Two of these go into each toy figure, 60,000 a year, to carry about 50 mA from a turning, tin-plated thigh to a fixed circuit board. The thigh is a cylinder of 3.6 mm radius, whose leading end ramps up to that from 2.9 over 1.3 mm; from its axis, the 0.8 mm board's front face stands 1.15 mm forward, with two 0.6 mm holes side by side, 1.15 apart and 6.2 up, and everything must fit a window that reaches 2.8 forward and back and is 3.6 wide. About 1 N should press on the thigh in every pose, the leg is pushed on sideways beneath the part, and its height must be right before it is soldered.

The task is 1 N from a spring only a few millimetres long. Spring-hard 301 strip, 0.12 × 1.8 mm, is stamped and formed in a progressive die, then nickel plated so that it takes solder.

Going straight down to the thigh would leave no length to bend. The strip therefore leaves the board forward, turns down, and comes back under itself as a sloping foot. It ends in a curl on the thigh's crest, which gives the leg a round surface to turn under.

Free, the curl sits 3.05 mm above the axis, so the thigh lifts it 0.55 mm for an estimated 1.2 N. At 2.5 mm from the upright that is 3 N·mm, or about 700 MPa, within the strip's range. Inside bends are 0.5 and 0.75 mm. The thigh's ramp starts 0.15 mm below the free curl, so the leg slips under it and lifts it as it is pushed on.

Two pointed tangs, 0.65 mm wide, press into the holes and set the height; the shoulder between them stops on the board.

The model, in build123d:

```python
"""Leg contact.

The origin is on the board's front face, midway between the two holes: 1.15 forward of the thigh's axis and 6.2 above it.
-Y is forward, Z is up.
"""

from math import cos, radians, sin, sqrt
from build123d import *

HIP_Z = 11.6
BOARD_Z = 22.5
THIGH_R = 3.6
BOARD_T = 0.8
BOARD_BACK = -0.35
BOARD_FRONT = BOARD_BACK - BOARD_T
CONTACT_AT, TANG_HOLE = (2.3, -4.7), 0.6
STRIP_T, STRIP_W = 0.12, 1.8
TANG_W, TANG_L = TANG_HOLE + 0.05, BOARD_T + 0.3  # tight in their holes
TANG_X = (STRIP_W - TANG_W) / 2
KNEE_OUT, BEND_R, CURL_R = 0.5, 0.75, 0.5  # inside radii, which hard strip bears
FOOT_SLOPE, CURL_Y, CURL_ANGLE = 15, 0.1, 200
PRELOAD = 0.55  # by which the thigh lifts the curl: 1.2 N, and 0.9 N while the thigh hangs lower by the play in its mount, as the springs push it even when the figure stands
CONTACT_FOOT_L = (CURL_Y - BOARD_FRONT + KNEE_OUT + (BEND_R - CURL_R) * sin(radians(FOOT_SLOPE))) / cos(radians(FOOT_SLOPE))
CURL_UP = sqrt((THIGH_R - PRELOAD + STRIP_T + CURL_R) ** 2 - CURL_Y**2)
HEEL_UP = CURL_UP + CONTACT_FOOT_L * sin(radians(FOOT_SLOPE)) + (BEND_R - CURL_R) * cos(radians(FOOT_SLOPE))
UPRIGHT_L = BOARD_Z + CONTACT_AT[1] - BEND_R - STRIP_T / 2 - HIP_Z - HEEL_UP
SIDES = (1, -1)
UPWARD = (Align.CENTER, Align.MIN)


def both(x, y):
    return [(side * x, y) for side in SIDES]


def tang_outline():
    """A tang, from the face of the board to its point."""
    half = [(TANG_W / 2, 0), (TANG_W / 2, BOARD_T), (TANG_W / 4, TANG_L)]
    return half + [(-x, y) for x, y in reversed(half)]


r = BEND_R + STRIP_T / 2
with BuildPart() as contact:
    with BuildSketch(Plane.YZ):
        with BuildLine():
            tongue = Line((TANG_L, 0), (-KNEE_OUT, 0))
            knee = JernArc(tongue @ 1, tongue % 1, r, 90)
            upright = PolarLine(knee @ 1, UPRIGHT_L, -90)
            heel = JernArc(upright @ 1, upright % 1, r, 90 - FOOT_SLOPE)
            foot = PolarLine(heel @ 1, CONTACT_FOOT_L, -FOOT_SLOPE)
            JernArc(foot @ 1, foot % 1, CURL_R + STRIP_T / 2, CURL_ANGLE)
        trace(line_width=STRIP_T)
    extrude(amount=STRIP_W / 2, both=True)
    # Two pointed tangs set its height and clock it; the shoulder between them stops on the board
    with BuildSketch():
        Rectangle(STRIP_W, TANG_L, align=UPWARD)
        with Locations(both(TANG_X, 0)):
            Polygon(*tang_outline(), align=None, mode=Mode.SUBTRACT)
    extrude(amount=STRIP_T, both=True, mode=Mode.SUBTRACT)

result = contact.part
```
